One arm of a centre-pull bicycle rim brake turns on a pivot 34 mm from the wheel's centre line and must press a pad on rims 20 to 28 mm wide, with the track 43 to 68 mm below the pivot. From the pivot's axis and the arm's front face there: a 10.1 mm bush is pressed in at the pivot; a wire anchor with a 7.3 mm shank, a 4.1 mm grip and a 13.5 mm barrel behind swivels 18 mm up and 74.5 mm inward; a spring tang of 2.2 mm wire, 2.5 mm long, enters from behind 11 mm down and 2.5 mm outward; the shoe, 14 mm wide and 14.5 mm thick, has an M6 stud; and a flat second arm, its front face level with the datum, crosses behind on the way to the anchor. With the brake open, that arm's eye, 15 mm across and centred 18 mm up and 6.5 mm outward, rests against this arm's elbow. The wire pulls with 320 N, the pad presses with 304 N at the longest reach and 512 N at the shortest, with half as much drag along the rim; 200,000 a year, outdoors.

The anchor's grip asks for 4 mm at the eye, and a pressing wants one thickness, so the whole arm is 4 mm plate. It is C45, formed soft, then hardened and chromed.

To pass the other arm, the plate cranks forward 5.5 mm in two 45° bends of 7.5 mm inside radius, which leaves 1.5 mm of air. The eye steps 0.8 mm further forward, so the anchor gets a flat seat. The neck behind it is 3.2 mm thick.

Below the pivot the leg twists a quarter turn, to face the rim. Its 13 mm neck carries 304 N × 40 mm / 31 mm³ = 390 MPa before drag is added, too much for soft steel.

The paddle is 21 mm wide with a slot of 7 × 33.7 mm, which covers the reach on every rim. It splays 9°, near the arm's swing, so that a pad lands almost flat. Coined diamonds, up to 0.35 mm deep, keep the shoe from slipping. The slot and holes are made after forming, so bending can't distort them.

The part in CadQuery (millimetres):

```python
"""Front arm: X up, Y outward and Z forward, from the pivot's axis and the front face there."""

from math import acos, cos, hypot, radians, sin
import cadquery as cq

PIVOT_Y = 34
M6 = 6
BARREL_D = 13.5
PLATE, EDGE_R, BOSS_R, BORE = 4, 1.8, 10.5, 10
EYE_X, EYE_V, EYE_R, EYE_STEP, EYE_HOLE = 18, -74.5, 7.5, 0.8, 7.5  # both eyes stand level, so that the wire loads the pads alike
SEAT_R, STEP_R = BARREL_D / 2 + 0.25, 2  # flat behind the eye for the anchor, and its blend into the arm
EYE_APART = hypot(EYE_X, EYE_V + 2 * PIVOT_Y)  # from the other arm's pivot, whose elbow is the stop for eye or anchor
CRANK_RISE, CRANK_AT, CRANK_WAY, CRANK_R = 5.5, 9, -40, 7.5
FRONT_ARM = (EYE_APART - EYE_R, ((14, -7), (19.5, -15.5), (21.5, -28), (20, -41), (19, -52), (20.5, -63), (22.5, EYE_V)),
             ((13, EYE_V), (10, -63), (7.5, -50), (8, -38), (8.5, -27), (6.5, -18), (0, -10.5)), CRANK_RISE)
LEG_X, LEG_V, LEG_W, NECK_X, NECK_W, TWIST_END = -14, 2.5, 14, -30, 13, -35
SPLAY = 9  # the paddle lies parallel to the rim once the arm has swung about this far, so that flat pads land flat at any reach; both splay alike
PADDLE_X, PADDLE_V, PADDLE_Z, PADDLE_W, SLOT_W = -46, -4.5, -5, 21, 7  # along the splayed paddle
DRAFT = 8  # the paddle leans this much in its die, and its slot is punched across the stroke
STUD_X, SLOT_UP, SLOT_DOWN = -67, 24.5, 3  # the slot runs on under the washer
SLOT_X, SLOT_L, TIP_X = STUD_X + (SLOT_UP - SLOT_DOWN) / 2, SLOT_UP + SLOT_DOWN + M6 + 0.2, -68
HATCH_W, HATCH_H, HATCH_PITCH, HATCH_X, HATCH_COUNT, HATCH_ROWS = 2.2, 3, 2.5, -59, 11, (3.7, 5.4, 7.1)  # coined diamonds, whose ridges bite into the shoe
HATCH_DEEP, HATCH_PEAK = 0.35, 1  # deepest near the front corner, so that they draw from the die
TANG_X, TANG_V, TANG_HOLE, TANG_DEEP = -11, 2.5, 2.4, 2.7  # blind hole for the spring


def turned(about_x, about_z):
    """A turn about the X axis, then about the Z axis."""
    return cq.Location((0, 0, 0), (0, 0, 1), about_z) * cq.Location((0, 0, 0), (1, 0, 0), about_x)


PADDLE = cq.Plane(turned(0, -SPLAY) * cq.Plane((0, PADDLE_V, PADDLE_Z), (1, 0, 0), (0, -1, 0)).location)
STROKE = cq.Vector(*(turned(-DRAFT, -SPLAY) * cq.Location((0, 0, 1))).toTuple()[0])
STATIONS = range(LEG_X, PADDLE_X - 1, -2)


def smooth(u):
    u = min(max(u, 0), 1)
    return u * u * (3 - 2 * u)


def leg_section(x):
    """Section of the leg at x: it turns its front face outward and widens into the paddle."""
    turn = smooth(((x - LEG_X) / (TWIST_END - LEG_X)) ** 1.3)
    narrow, widen = smooth((x - LEG_X) / (NECK_X - LEG_X)), smooth((x - NECK_X) / (PADDLE_X - NECK_X))
    middle = cq.Vector(x, LEG_V, -PLATE / 2) * (1 - turn) + PADDLE.toWorldCoords((x, 0, 0)) * turn
    width = LEG_W + (NECK_W - LEG_W) * narrow + (PADDLE_W - NECK_W) * widen
    place = cq.Location(middle) * turned(-90 * turn, -SPLAY * turn) * cq.Plane.named("YZ").location
    return cq.Sketch().rect(width, PLATE).vertices().fillet(EDGE_R).moved(place)


def arm_blank(elbow, outer, inner):
    """An arm from the start of its twist to the middle of its eye, as a tall block."""
    root = [(LEG_X + run, LEG_V + side * LEG_W / 2) for run, side in ((2, -1), (0, -1), (0, 1), (2, 1))]
    stop = [(elbow * cos(radians(a)), elbow * sin(radians(a))) for a in (25, 15, 5)]
    stop_start, stop_end = ((sin(radians(a)), -cos(radians(a))) for a in (25, 5))
    return (
        cq.Workplane(origin=(0, 0, -2 * PLATE))
        .polyline(root)
        .spline([(0, BOSS_R), stop[0]], tangents=[(1, 0), stop_start], includeCurrent=True)
        .threePointArc(stop[1], stop[2])
        .spline(list(outer), tangents=[stop_end, (0, -1)], scale=False, includeCurrent=True)
        .lineTo(*inner[0])
        .spline([*inner[1:], root[0]], tangents=[(0, 1), (-1, 0)], scale=False, includeCurrent=True)
        .close()
        .extrude(4 * PLATE)
    )


def crank_plate(size=100):
    """The front arm's plate before it is cut out: two bends that meet."""
    angle = acos(1 - CRANK_RISE / (2 * CRANK_R + PLATE))
    run, rise = sin(angle), 1 - cos(angle)
    inside, outside = CRANK_R, CRANK_R + PLATE
    return (
        cq.Workplane(cq.Plane(turned(0, CRANK_WAY) * cq.Plane.named("XZ").location))
        .workplane(offset=-size)
        .moveTo(-size, -PLATE)
        .lineTo(CRANK_AT, -PLATE)
        .tangentArcPoint((outside * run, outside * rise))
        .tangentArcPoint((inside * run, inside * rise))
        .line(size, 0)
        .line(0, PLATE)
        .line(-size, 0)
        .tangentArcPoint((-outside * run, -outside * rise))
        .tangentArcPoint((-inside * run, -inside * rise))
        .lineTo(-size, 0)
        .close()
        .extrude(2 * size)
    )


def hatch_tooth():
    """A pyramid on a diamond, with its peak off centre."""
    diamond = [(HATCH_W / 2, 0, 0), (0, HATCH_H / 2, 0), (-HATCH_W / 2, 0, 0), (0, -HATCH_H / 2, 0)]
    peak = (0, HATCH_PEAK, -HATCH_DEEP)
    sides = [[diamond[i - 1], diamond[i], peak] for i in range(4)]
    faces = [
        cq.Face.makeFromWires(cq.Wire.makePolygon([cq.Vector(*p) for p in points], close=True))
        for points in [diamond, *sides]
    ]
    return cq.Solid.makeSolid(cq.Shell.makeShell(faces))


def arm_pressing(elbow, outer, inner, rise):
    """An arm as it leaves the forming die, without holes."""
    paddle = (
        cq.Workplane(PADDLE)
        .moveTo(TIP_X, PADDLE_W / 2)
        .threePointArc((TIP_X - PADDLE_W / 2, 0), (TIP_X, -PADDLE_W / 2))
        .lineTo(PADDLE_X, -PADDLE_W / 2)
        .lineTo(PADDLE_X, PADDLE_W / 2)
        .close()
        .extrude(PLATE / 2, both=True)
        .edges()
        .filter(lambda e: e.Center().x < PADDLE_X - 1 and e.Length() > PLATE + 1)
        .fillet(EDGE_R)
    )
    tooth = hatch_tooth()
    for row, off_centre in enumerate(HATCH_ROWS):
        teeth = (
            cq.Workplane(PADDLE)
            .workplane(offset=PLATE / 2)
            .center(HATCH_X - row % 2 * HATCH_PITCH / 2, 0)
            .rarray(HATCH_PITCH, 2 * off_centre, HATCH_COUNT, 2)
            .eachpoint(lambda at: tooth.moved(at), True)
        )
        paddle = paddle.cut(teeth)

    eye = (
        cq.Workplane(origin=(EYE_X, EYE_V, rise + EYE_STEP))
        .circle(EYE_R)
        .extrude(-PLATE)
        .edges("%CIRCLE")
        .fillet(EDGE_R)
    )
    seat = (
        cq.Workplane(origin=(EYE_X, EYE_V, rise + EYE_STEP - PLATE))
        .circle(SEAT_R + STEP_R)
        .extrude(-PLATE)
        .edges(">Z")
        .fillet(STEP_R)
    )
    leg = cq.Solid.makeLoft([face.outerWire() for section in map(leg_section, STATIONS) for face in section])

    return (
        crank_plate()
        .intersect(arm_blank(elbow, outer, inner))
        .faces()
        .filter(lambda f: abs(f.normalAt().z) < 0.01 and f.Center().x > LEG_X + 0.1 and f.Center().y > EYE_V + 0.1)
        .edges()
        .filter(lambda e: abs(e.tangentAt(0.5).z) < 0.99)
        .fillet(EDGE_R)
        .cut(seat)
        .union(eye)
        .union(cq.Workplane(obj=leg))
        .union(paddle)
    )


def arm(elbow, outer, inner, rise):
    punch = STROKE.cross(PADDLE.xDir) * (2 * PLATE)
    slot = cq.Face.makeFromWires(cq.Workplane(PADDLE).center(SLOT_X, 0).slot2D(SLOT_L, SLOT_W).wires().val())
    return (
        arm_pressing(elbow, outer, inner, rise)
        .cut(cq.Workplane(obj=cq.Solid.extrudeLinear(slot.translate(punch * -1), punch * 2)))
        .cut(cq.Workplane().circle(BORE / 2).extrude(2 * PLATE, both=True))
        .cut(cq.Workplane(origin=(EYE_X, EYE_V, rise)).circle(EYE_HOLE / 2).extrude(2 * PLATE, both=True))
        .cut(cq.Workplane(origin=(TANG_X, TANG_V, -PLATE)).circle(TANG_HOLE / 2).extrude(TANG_DEEP))
    )


result = arm(*FRONT_ARM)
```
